On the left side of a small stepper motor, this cover hides the soldered end of a circuit board and anchors the motor's cable. From the motor's rear face and side surface, the board stands 4.9 mm out, 10.4 mm wide, 4.9 to 5.7 mm forward. The cable leaves forward, close along the motor, through a rubber strain relief that is already on it: an arched neck 6.4 mm wide and high, with a groove from 12.4 to 14 mm forward, and behind the groove a flange 10 mm wide and 6.4 mm high that takes any pull. Two M1.6 x 3 screws with 3.2 mm heads hold the cover, 3.2 mm forward and 9 mm either side of centre, and need 2 mm of thread in the motor. It may stand 12 mm out at most. Expect 2,000 a year, used indoors.

The cable is soldered before the cover goes on, so the cover must drop over it from the side. Its front wall therefore has an arched notch, open at the rim. At 6.2 mm it squeezes the 6.4 mm neck lightly, and the 1.4 mm wall sits in the 1.6 mm groove, with the flange behind it.

I mould it in glass-filled nylon, parted at the rim, with 1 degree of draft. It is 26 mm wide at the skirt, to take the screws, and stands 8 mm out, which leaves 6.6 mm inside for the 6.4 mm flange. Above the skirt a narrower hood leans inward over the board and the wires.

The screws stand in bosses with 1 mm of floor under their heads, so 2 mm of thread reaches the motor. Scallops of 4.8 mm in the hood let the driver in.

The model, in build123d:

```python
"""Cable cover."""

import math
from build123d import *

M1_6_CLEAR = 1.8
MOULD_DRAFT = 1  # degrees
COVER_FROM, COVER_TO, COVER_W, COVER_BASE_H, COVER_H = 0.3, 14, 26, 4, 8
COVER_CORNER, HOOD_W, HOOD_TOP_W, HOOD_LEAN = (2.2, 3), 21.6, 13.5, 2.2
COVER_WALL, COVER_FLOOR, COVER_BOSS_D, COVER_CBORE, COVER_INSIDE_R = 1.4, 1, 7, 3.6, 0.4
COVER_SCREWS, SCALLOP_D = [(3.2, -9), (3.2, 9)], 4.8
GRIP_NECK = 6.4
GRIP_SQUEEZE = 0.2
GRIP_NOTCH = GRIP_NECK - GRIP_SQUEEZE
LOW = (Align.CENTER, Align.CENTER, Align.MIN)


def slope(degrees):
    return math.tan(math.radians(degrees))


def cover_section(rear, front, width, corner):
    """An outline of the cable cover, with its two rear corners cut."""
    dx, dy = corner
    with BuildSketch() as section:
        Polygon((rear, dy - width / 2), (rear + dx, -width / 2), (front, -width / 2), (front, width / 2), (rear + dx, width / 2), (rear, width / 2 - dy), align=None)
    return section.sketch


def cover_solid(wall=0):
    """The cover's outside, or with a wall its room: a skirt, and a hood that leans in from it."""
    lean = COVER_BASE_H * slope(MOULD_DRAFT)
    rear, front = COVER_FROM + wall, COVER_TO - wall
    skirt = cover_section(rear, front, COVER_W - 2 * wall, COVER_CORNER)
    foot = cover_section(rear + lean, front - lean, HOOD_W - 1.6 * wall, (0.6, 0.8))
    top = cover_section(rear + HOOD_LEAN - wall / 2, front - 3 * lean, HOOD_TOP_W - wall, (0.3, 0.4))
    with BuildPart() as solid:
        extrude(skirt, amount=COVER_BASE_H - wall, taper=MOULD_DRAFT)
        with BuildSketch(Plane.XY.offset(COVER_BASE_H - wall)):
            add(foot)
        with BuildSketch(Plane.XY.offset(COVER_H - wall)):
            add(top)
        loft()
    return solid.part


def arch(width):
    """As high as it is wide, with a round top; it stands on y = 0."""
    with BuildSketch() as shape:
        Rectangle(width, width / 2, align=(Align.CENTER, Align.MIN))
        with Locations((0, width / 2)):
            Circle(width / 2)
    return shape.sketch


def cover_room():
    """The cover's inside, less its screw bosses, with the notch that takes the strain relief."""
    inside, notch = cover_solid(COVER_WALL), arch(GRIP_NOTCH)
    with BuildPart() as room:
        add(inside)
        with Locations(*COVER_SCREWS):
            Cone(COVER_BOSS_D / 2, COVER_BOSS_D / 2 + COVER_H * slope(MOULD_DRAFT), COVER_H, align=LOW, mode=Mode.SUBTRACT)
        fillet(room.edges().group_by(Axis.Z)[-1], COVER_INSIDE_R)
        with BuildSketch(Plane.YZ.offset(COVER_TO)):
            add(notch)
        extrude(amount=-2 * COVER_WALL)
    return room.part


outside, room, flare = cover_solid(), cover_room(), COVER_H * slope(MOULD_DRAFT)
with BuildPart() as cover:
    add(outside)
    add(room, mode=Mode.SUBTRACT)
    with Locations(*[(x, y, COVER_FLOOR) for x, y in COVER_SCREWS]):
        Cone(COVER_CBORE / 2, COVER_CBORE / 2 + flare, COVER_H, align=LOW, mode=Mode.SUBTRACT)
        Hole(M1_6_CLEAR / 2)
    with Locations(*[(x, y, COVER_BASE_H) for x, y in COVER_SCREWS]):
        Cone(SCALLOP_D / 2, SCALLOP_D / 2 + flare, COVER_H, align=LOW, mode=Mode.SUBTRACT)

result = cover.part
```
